Two blowers inside a laboratory machine push air out through its back, one with acid fumes, the other with moist cooling air. Each needs a pipe to the outside.

Start from the floor of the blower's outlet socket, which is Ø75.1 and 20 mm deep; the blower's own bore is 70. The way is straight. At 158 mm it crosses a plate with a Ø77 hole, and at 258 mm it leaves the rear skin through a rubber grommet of Ø75.2. Outside, the laboratory pushes on a hose of 75 mm inside diameter, which wants at least 35 mm to grip. The pipe may stand out 50 mm at most, because the machine has to pass doorways.

Hoses are pulled on and off at every hire. Fumes are nitric and hydrochloric. 160 a year.

Socket, grommet and hose all ask for Ø75, and the way is straight, so a length of standard pipe is enough. PVC stands both acids in cool air and can be cemented into the blower's socket.

With a 2.5 mm wall the inside is 70 mm, the same as the blower's bore, so there is no step to slow the air or hold condensate.

The length is 298 mm: 258 to the skin's outer face and 40 beyond it. That gives the hose its grip and stays within the 50 mm allowed. The pipe has 1 mm of room round it in the plate, and the grommet steadies it. The cemented socket takes the pull when a hose comes off.

Sawing is the only operation, and both blowers take the same piece.

CAD program (CadQuery, mm):

```python
"""Duct."""

import cadquery as cq

DEPTH = 845
REAR_WALL_Y = 503
REAR_WALL_T = 4
BAY_Y = REAR_WALL_Y + REAR_WALL_T
BLOWER_L = 100
DUCT_D = 75
DUCT_OUT = 40

DUCT_Y = BAY_Y + BLOWER_L - 20
DUCT_L = DEPTH + DUCT_OUT - DUCT_Y  # it stands out as a stub for the laboratory's hose


def make_duct():
    return (
        cq.Workplane("XY")
        .circle(DUCT_D / 2)
        .circle((DUCT_D - 5) / 2)
        .extrude(DUCT_L)
    )


result = make_duct()
```
